A floor robot detects stairs with small infrared sensors that look down through a dark plastic window. Some of the emitter's light bounces off the inside of the window and would reach the detector directly. This part must block that path.

- Datum: the window's inner face, midway between emitter and detector.
- The circuit board's lower face lies 3.7 mm above the datum.
- The chamber is 20.8 mm long and 6 mm wide between its side walls.
- Emitter and detector hang from the board, 3.2 mm to either side of the middle. Keep 1.5 mm clear of both centre lines.
- The board must still seat fully; its height varies by a tenth or two.
- No load; indoor dust and vibration.
- 150,000 a year.

Light must find no gap above, below or beside the baffle, although the board's height varies. A rigid wall would either leave a slit or hold the board off its seat. Soft foam fills the room and gives way.

The block is 5 mm high for a 3.7 mm chamber, so at its nominal size it is squeezed by 1.3 mm. A height of 4 mm would be too little: it is squeezed by 0.3 mm, of which a board that sits 0.2 mm high leaves 0.1 mm, and cut foam itself varies by about 0.3 mm, so the lowest blocks would leave a slit of 0.2 mm. A width of 6 mm would only equal that of the chamber, and a narrow block would leave a slit beside it too, so the block is 6.5 mm wide. At worst it is still squeezed by 5 - 0.3 - 3.9 = 0.8 mm in height and 6.5 - 0.3 - 6 = 0.2 mm in width, and soft foam still lets the board seat. At 3 mm thick it stays 3.2 - 1.5 = 1.7 mm from the centres of emitter and detector.

A plain rectangular block has no features to form, so it is cut from sheet with a steel-rule die. At 150,000 a year that needs only a cheap tool, with many blocks to each stroke.

The part in build123d (millimetres):

```python
"""Sensor baffle."""

import math
from build123d import *

DRAFT = 0.6
DROP_BOARD = (22, 6, 1)


def rect(x0, x1, y0, y1, r=0):
    with BuildSketch() as sk, Locations(((x0 + x1) / 2, (y0 + y1) / 2)):
        RectangleRounded(abs(x1 - x0), abs(y1 - y0), r) if r else Rectangle(abs(x1 - x0), abs(y1 - y0))
    return sk.sketch


def slab(at, w, h, r=0, angle=0):
    return Pos(at[0], at[1]) * Rot(0, 0, angle) * rect(-w / 2, w / 2, -h / 2, h / 2, r)


def prisms(sketches, z0, z1, draft=DRAFT, on=Plane.XY):
    """Each face extruded from height z0, where it has its size, to z1, narrowing by the draft."""
    way, solids = on.z_dir * math.copysign(1, z1 - z0), []
    for sketch in sketches if isinstance(sketches, list) else [sketches]:
        for face in sketch.faces():
            solid = Solid.extrude(on.offset(z0) * face, way * abs(z1 - z0))
            walls = [f for f in solid.faces() if abs(f.normal_at().dot(way)) < 0.5]
            solids.append(solid.draft(walls, Plane(on.offset(z0).origin, z_dir=way), draft) if draft else solid)
    return solids


def pad(sketches, z0, z1, draft=DRAFT, on=Plane.XY):
    add(prisms(sketches, z0, z1, draft, on))


with BuildPart() as baffle:
    pad(slab((0, 0), 3, DROP_BOARD[1] + 0.5), 0, 5, 0)  # its free size: the chamber squeezes it to 6 wide and 3.7 high

result = baffle.part
```
